Eight are needed a year of the longer horizontal rail in a welded aluminium lander frame, which uses it both low and high between the legs. The legs are 50 mm square, on 1,070 mm centres, and the rail butts between them. In the low position, 50 mm square cross members meet its side at 265 mm from each leg's centre, and knee braces from the legs meet its top at 405 mm. When the crane lifts at an angle, one cross member pulls the rail up with 15.7 kN. In the high position the worst load is 2.5 kN sideways at the same station. The frame isn't heat treated after welding, and it works flooded in seawater at 50 MPa.

The hard case is the low rail, pulled up between a leg and a knee brace. Taken as a beam of 405 mm between the two, it sees 15,700 x 265 x 140 / 405 = 1.44 million N mm. Beside a weld, 6061 yields at only about 115 MPa.

In 50 mm square tube, a 4 mm wall gives 137 MPa and yields. A 6 mm wall gives 104 MPa and holds, with little to spare, so I take 6 mm. The high rail needs much less, but one piece for both places saves a drawing and a mix-up in the welding jig.

The ends are sawn square at 1,020 mm to fit between the legs. Their welds close the tube, so one 8 mm hole at mid-length goes through top and bottom: seawater fills the rail as it sinks, and drains on deck.

The model, in build123d:

```python
"""Side rail, along x from one sawn end, with z up. The legs' centres are 25 mm beyond its ends, at x = -25 and 1045."""

import math
from collections import namedtuple
from build123d import *

Bar = namedtuple("Bar", "w h wall length mitres holes", defaults=((0, 0), ()))  # a sawn tube along x; round if h is None, solid if wall is w / 2
Bore = namedtuple("Bore", "at way d depth thread sink reamed", defaults=(0, 0, False))  # tapped for the length `thread`, countersunk to `sink`
X = Vector(1, 0, 0)
Z = Vector(0, 0, 1)


def sin(angle):
    return math.sin(math.radians(angle))


def cos(angle):
    return math.cos(math.radians(angle))


def tan(angle):
    return math.tan(math.radians(angle))


def polar(radius, angle, z=0):
    return Vector(radius * cos(angle), radius * sin(angle), z)


def facing(point, way):
    """A place whose z axis points along way."""
    return Location(Plane(point, z_dir=way))


def across(xs, d, size, way=Z):
    """Holes through both walls of a tube."""
    return [Bore(X * x + way * size / 2, -way, d, size + 2) for x in xs]


PORT = 11.11
TAP_DRILL = {2: 1.6, 3: 2.5, 4: 3.3, 5: 4.2, 6: 5, 8: 6.8, 10: 8.5, 12: 10.2, 20: 17.5, PORT: 9.9}
BAR_CORNER = 3  # the largest corner radius of square tube and bar
FLOOD = 8  # every closed tube floods and drains through holes of 4 to 8 mm
TUBE = 50
TUBE_WALL = 4
SIDE_WALL = 6
LEG_Y = 535


def frame_tube(length, holes=None):
    return Bar(TUBE, TUBE, TUBE_WALL, length, holes=holes or across([length / 2], FLOOD, TUBE))


SIDE_RAIL = frame_tube(2 * LEG_Y - TUBE)._replace(wall=SIDE_WALL)


def spin(profile, mode=Mode.ADD):
    """Revolves an outline of (radius, z) about z."""
    with BuildSketch(Plane.XZ) as section:
        Polygon(*profile, align=None)
    revolve(section.sketch, Axis.Z, mode=mode)


def drill(holes):
    """Drills, reams, taps and countersinks."""
    tools = []
    for hole in holes:
        r, core = hole.d / 2, (TAP_DRILL[hole.d] if hole.thread else hole.d) / 2
        mouth = [(hole.sink / 2, 0), (r, hole.sink / 2 - r)] if hole.sink else [(r, 0)]
        thread = [(r, hole.thread), (core, hole.thread)] if hole.thread else []
        with BuildPart(mode=Mode.PRIVATE) as tool:
            spin([(0, -0.5), (mouth[0][0], -0.5), *mouth, *thread, (core, hole.depth), (0, hole.depth + core / tan(59))])
        tools.append(facing(hole.at, hole.way) * tool.part)
    if tools:
        add(tools, mode=Mode.SUBTRACT)


bar = SIDE_RAIL

with BuildPart() as part:
    with BuildSketch(Plane.YZ.offset(-bar.w)):
        if bar.h:
            RectangleRounded(bar.w, bar.h, min(bar.wall / 2, BAR_CORNER))
            if bar.wall < bar.w / 2:
                Rectangle(bar.w - 2 * bar.wall, bar.h - 2 * bar.wall, mode=Mode.SUBTRACT)
        else:
            Circle(bar.w / 2)
            if bar.wall < bar.w / 2:
                Circle(bar.w / 2 - bar.wall, mode=Mode.SUBTRACT)
    extrude(amount=bar.length + 2 * bar.w)
    split(bisect_by=Plane((0, 0, 0), z_dir=polar(1, -bar.mitres[0])), keep=Keep.TOP)
    split(bisect_by=Plane((bar.length, 0, 0), z_dir=polar(1, -bar.mitres[1])), keep=Keep.BOTTOM)
    drill(bar.holes)

result = part.part
```
